- Gives a hand clamp lever its thread on a thin-walled sliding sleeve.
- Sleeve: square steel tube, wall 2, with a 9 mm hole where the lever goes. The part is welded on outside, over that hole.
- Inside the sleeve runs a square bar with up to 1 mm of play. The lever's stud presses on it to take up the play.
- Lever: M8 stud, 16 long below its hub, arm 63 long, tightened by hand with about 80 N.
- The stud must reach the bar before the hub meets this part.
- Outdoors; moved whenever the cups are set for another pane.
- 900 a year, six to a machine.

A 2 mm tube wall holds fewer than two turns of M8, and the lever can press with about 5 N m/(0.2 × 8 mm) = 3 kN. The thread therefore needs its own metal. I take a ring of S355, drilled and parted from 20 mm bar, which welds readily to the tube.

It is 8 mm long, one thread diameter, which gives over six turns. The length is also limited from above: stud length less boss, wall and play is 16 − 8 − 2 − 1 = 5 mm, and that is what remains for tightening. A longer boss would use up this reserve.

The 20 mm outside leaves 6 mm of wall round the thread and a long weld seam, which spreads the push over the thin tube. The M8 thread is cut after welding, so that heat and spatter cannot spoil it.

The model, in FreeCAD:

```python
"""Lever boss."""

import FreeCAD as App
import Part
from FreeCAD import Vector

BOSS_D = 20
BOSS_L = 8
LEAD = 0.5

# the ends have lead-ins
boss = Part.makeCylinder(BOSS_D / 2, BOSS_L)
rims = [e for e in boss.Edges if isinstance(e.Curve, Part.Circle)]
boss = boss.makeChamfer(LEAD, rims)

boss = boss.cut(Part.makeCylinder(8 / 2, BOSS_L + 2, Vector(0, 0, -1)))

result = boss
Part.show(result)
```
